Wheel arms on a tracked robot swing through 64° on fixed steel pivots, in mud and water, greased only when they are assembled. This is the outboard bearing of each arm.

It goes into an aluminium lever with a 15 mm bore and a flat 35 mm face. From that face, 9 mm of the bore's length is free; another bearing fills the rest. On the front arms' levers two posts also stand on the face, the nearer starting 14.4 mm from the bore's axis. The pivot journal is 11.92 mm in diameter and ends 1.7 mm outside the face, where a 16 mm steel cap is screwed on. The cap must hold the arm on without clamping it.

A blow on the wheel can press this bearing with about 4.5 kN, and push it against the cap with 210 N. Fifty a year.

Slow swinging, heavy knocks and little grease call for bronze rather than balls or plastic. I turn the bush from phosphor bronze bar.

It is 7 mm long, so the worst blow presses it with 4,500 / (12 × 7) = 54 MPa, which bronze bears for a moment. That leaves 2 mm of the bore free as a small store of grease. The outside is 15.05 mm for a press fit, with a 0.5 mm lead. The 12 mm bore closes by about 0.025 mm when pressed in and still runs free on the journal.

The flange is 1.5 mm thick, which leaves 0.2 mm of end play under the cap. It takes the sideways push in place of the lever, whose aluminium would gall on the steel cap, and covers 28 mm of the lever's face, which clears the nearer post by 0.4 mm.

CAD program (CadQuery, mm):

```python
"""Pivot bush."""

import cadquery as cq

METAL_PRESS = 0.05
LEAD = 0.5
PIVOT_D = 12
BUSH_D, BUSH_L, BUSH_FLANGE_D, BUSH_FLANGE_T = 15, 7, 28, 1.5

seat = (BUSH_D + METAL_PRESS) / 2

bush = (
    cq.Workplane("XZ")
    .polyline([
        (PIVOT_D / 2, -BUSH_L),
        (seat, -BUSH_L),
        (seat, 0),
        (BUSH_FLANGE_D / 2, 0),
        (BUSH_FLANGE_D / 2, BUSH_FLANGE_T),
        (PIVOT_D / 2, BUSH_FLANGE_T),
    ])
    .close()
    .revolve(360, (0, 0), (0, 1))
    .faces(">Z").edges().chamfer(0.3)
    .faces("<Z").edges(cq.selectors.RadiusNthSelector(-1)).chamfer(LEAD)
)

result = bush
```
